Each rotor arm of a drone plugs into the body by hand, and this piece forms the arm's end. Measured outward from the face where they meet, the body offers a 42 H7 bore, 50 mm deep, with a 3 mm pin standing 1.4 mm up into it from below at −22; the arm offers a 49.5 mm bonding bore from 14 to 44, with three M3 screws at 37. A hand nut, M54 × 1.5, slides on from behind and pulls the joint shut. A 5 mm spring button comes out below at about 20.5, and at the front rides a plug, 11 × 26 mm, on three M3 screws at radius 16.5, its leads running back through the arm. Full thrust puts 20 N m on the joint and rain must stay out. Of the 1,200 a year, half are fitted turned by 120 degrees together with their pin, anticlockwise seen from the rotor, with the button still below.

Everything here is round and concentric, so I turn it from 6061-T6 tube and mill only the keyway.

The nose is 41.96 mm across and 41 mm long, to carry bending by its length. Behind a narrow land at its tip lies a relief 0.5 mm deep, so an arm that goes in tilted doesn't wedge. A groove takes an O-ring against rain. Even if all 20 N m crossed that groove, the stress would be about 14 MPa.

The flange is 52 mm across, the most that passes through the nut's thread, and gives the nut something to pull. The 49.1 mm tail leaves a 0.2 mm glue line in the arm. Its wall is 2.5 mm where the three screws are tapped, and a recess before that holds the button's spring. There are two button holes, one for each way of fitting.

The keyway is 3.1 mm wide with a flared mouth, so it finds the pin. The bore narrows to 27.5 mm at the front, which leaves a ring for the plug's screws.

CAD program (build123d, mm):

```python
"""Spigot. z runs outward from the face where it meets the body; x is up in an arm whose spigot isn't turned."""

import math
from build123d import *

SKIN_BOND = 0.2
ARM_SCREW_R = 310
SCREW_CLOCK = [0, 120, 240]
ARM_SEAT_D = 49.5
JOINT_R = 273
SPIGOT_D, SPIGOT_PLAY, SPIGOT_NOSE = 42, 0.04, 41  # 42 H7
PILOT_LAND, PILOT_RELIEF, PILOT_END = 1.2, 0.5, -30  # a groove behind the nose's tip lets a tilted arm start without wedging
FLANGE_D, FLANGE_T, NOSE_BORE = 52, 3, 37
SOCKET_DEPTH = 50
SOCKET_LENGTH = 54
SPIGOT_TAIL, SPIGOT_TAIL_BORE, TAIL_RECESS_D, TAIL_RECESS_Z = 42, 44, 46.6, (13, 33)  # the lock's spring snaps into the recess
SEAL_Z = -11
SEAL_GROOVE_D = 39.6
SEAL_GROOVE_W = 2
LOCK_Z = 20.4
LOCK_HOLE = 5.5
KEY_Z = -22
KEY_CLOCK = {-1: 0, 1: 120}  # by the rotor's hand: socket and spigot are fitted so turned, and an arm enters no socket of the other hand
KEYWAY_W, KEYWAY_FLOOR = 3.1, 19.4
CARRIER_SCREW_R = 16.5
PLUG_BORE = 27.5
PLUG_SEAT_T = SOCKET_LENGTH - SOCKET_DEPTH
TOP = (Align.CENTER, Align.CENTER, Align.MAX)
FLIP = Rot(180, 0, 0)


def sin(angle):
    return math.sin(math.radians(angle))


def cos(angle):
    return math.cos(math.radians(angle))


def polar(radius, angle):
    return radius * cos(angle), radius * sin(angle)


def half_section(points):
    """The (radius, z) outline of a round piece."""
    with BuildSketch(Plane.XZ, mode=Mode.PRIVATE) as section:
        Polygon(*points, align=None)
    return section.sketch


CARRIER_SCREWS = [polar(CARRIER_SCREW_R, a) for a in SCREW_CLOCK]


def radial(radius, diameter, clock=SCREW_CLOCK):
    """Places round a coupling, at that radius of the aircraft, with z pointing out of that diameter."""
    return [Pos(0, 0, radius - JOINT_R) * Rot(0, 0, a) * Pos(diameter / 2, 0, 0) * Rot(0, 90, 0) for a in clock]


def drill(places, diameter, depth):
    """Holes that go in along -z of each place."""
    for place in places:
        with Locations(place * Pos(0, 0, 1)):
            Cylinder(diameter / 2, depth + 1, align=TOP, mode=Mode.SUBTRACT)


SPIGOT_TAIL_R = ARM_SEAT_D / 2 - SKIN_BOND
NOSE_R = (SPIGOT_D - SPIGOT_PLAY) / 2
SPIGOT_FRONT = [(NOSE_R - 0.5, -SPIGOT_NOSE), (NOSE_R, 1 - SPIGOT_NOSE), (NOSE_R, 0), (FLANGE_D / 2, 0), (FLANGE_D / 2, FLANGE_T)]
PILOT_GROOVE = [(NOSE_R, 1 + PILOT_LAND - SPIGOT_NOSE), (NOSE_R - PILOT_RELIEF, 2.5 + PILOT_LAND - SPIGOT_NOSE), (NOSE_R - PILOT_RELIEF, PILOT_END - 3), (NOSE_R, PILOT_END)]
SPIGOT_FRONT_BORE = [(PLUG_BORE / 2, -SPIGOT_NOSE), (PLUG_BORE / 2, PLUG_SEAT_T - SPIGOT_NOSE)]
SPIGOT_BACK = [(SPIGOT_TAIL_R - 0.5, SPIGOT_TAIL), (SPIGOT_TAIL_R, SPIGOT_TAIL - 1), (SPIGOT_TAIL_R, FLANGE_T)]
SPIGOT_BACK_BORE = [(SPIGOT_TAIL_BORE / 2 + 0.5, SPIGOT_TAIL), (SPIGOT_TAIL_BORE / 2, SPIGOT_TAIL - 0.5), (SPIGOT_TAIL_BORE / 2, FLANGE_T + 3), (NOSE_BORE / 2, FLANGE_T),
                    (NOSE_BORE / 2, PLUG_SEAT_T - SPIGOT_NOSE)]
LOCK_HOLES = radial(JOINT_R + LOCK_Z, 2 * SPIGOT_TAIL_R, [180 - turn for turn in KEY_CLOCK.values()])  # one for each hand; the skin covers the other


def groove(radii, z, width):
    return half_section([(radii[0], z - width / 2), (radii[1], z - width / 2), (radii[1], z + width / 2), (radii[0], z + width / 2)])


def seat_holes(z):
    """For a carrier's screws, in the end that lies at z and looks towards the body."""
    return [Pos(*p, z) * FLIP for p in CARRIER_SCREWS]


def keyway_outline():
    """Along the spigot's nose, with a flared mouth."""
    mouth = [(-SPIGOT_NOSE + 3, KEYWAY_W / 2), (-SPIGOT_NOSE - 1, KEYWAY_W), (-SPIGOT_NOSE - 5, KEYWAY_W)]
    with BuildSketch(mode=Mode.PRIVATE) as keyway:
        Polygon((KEY_Z + 1, -KEYWAY_W / 2), (KEY_Z + 1, KEYWAY_W / 2), *mouth, *((z, -y) for z, y in mouth[::-1]), align=None)
        with Locations((KEY_Z + 1, 0)):
            Circle(KEYWAY_W / 2)
    return keyway.sketch


with BuildPart() as spigot:
    revolve(half_section(SPIGOT_FRONT[:2] + PILOT_GROOVE + SPIGOT_FRONT[2:] + SPIGOT_BACK[::-1] + SPIGOT_BACK_BORE + SPIGOT_FRONT_BORE[::-1]), Axis.Z)
    revolve(groove((SEAL_GROOVE_D / 2, FLANGE_D / 2), SEAL_Z, SEAL_GROOVE_W), Axis.Z, mode=Mode.SUBTRACT)
    revolve(groove((NOSE_BORE / 2, TAIL_RECESS_D / 2), sum(TAIL_RECESS_Z) / 2, TAIL_RECESS_Z[1] - TAIL_RECESS_Z[0]), Axis.Z, mode=Mode.SUBTRACT)
    drill(seat_holes(-SPIGOT_NOSE), 3, PLUG_SEAT_T + 1)  # M3
    drill(LOCK_HOLES, LOCK_HOLE, 4)
    extrude(Plane((-KEYWAY_FLOOR, 0, 0), x_dir=(0, 0, 1), z_dir=(-1, 0, 0)) * keyway_outline(), 3, mode=Mode.SUBTRACT)
    drill(radial(ARM_SCREW_R, 2 * SPIGOT_TAIL_R), 3, 5)  # M3

result = spigot.part
```
